An indoor circuit breaker must show its electrical ratings on the front of its platform. Design the blank plate; the lettering is applied later.

- Datum: the midpoint between two M4 threads in the platform's flat, upright front face. The threads lie level, 55 mm apart.
- The screws have heads of 7.5 mm diameter.
- The lettering needs a clear field of at least 45 × 30 mm between the heads.
- The flat face reaches 24 mm above the datum, 41 mm below it and 59 mm to the right. The front cover hides anything more than 90 mm to the left.
- The plate carries no load. It may be scratched when the breaker is handled.
- 400 a year.

Two screws and a field for lettering settle most of this plate. It measures 65 × 32 mm. Between the screw heads that leaves 55 − 7.5 = 47.5 mm by the full height of 32, enough for the 45 × 30 field. At each end the plate runs 5 mm past the screw's centre, so the head lies wholly on it with 1.25 mm to spare.

The holes are 4.5 mm, which gives the M4 screws 0.5 mm of play for errors in the thread spacing. The corners are rounded by 1 mm.

It bears no load, so 0.76 mm sheet is enough, held flat against the platform. I chose painted brass because it does not rust where the paint is scratched. The outline and both holes are laser-cut in one pass, so 400 a year need no die.

The part in CadQuery (millimetres):

```python
"""Rating plate."""

import cadquery as cq

GA22 = 0.76
CLEAR = {2.5: 2.7, 3: 3.4, 4: 4.5, 5: 5.5, 6: 6.6, 8: 9, 10: 11, 12: 13}
RATING_PLATE = (65, 32)
RATING_SCREWS = 55

plate = (
    cq.Workplane("XZ")
    .rect(*RATING_PLATE)
    .extrude(GA22)
    .edges("|Y")
    .fillet(1)
    .faces("<Y")
    .workplane()
    .pushPoints([(-RATING_SCREWS / 2, 0), (RATING_SCREWS / 2, 0)])
    .hole(CLEAR[4])
)

result = plate
```
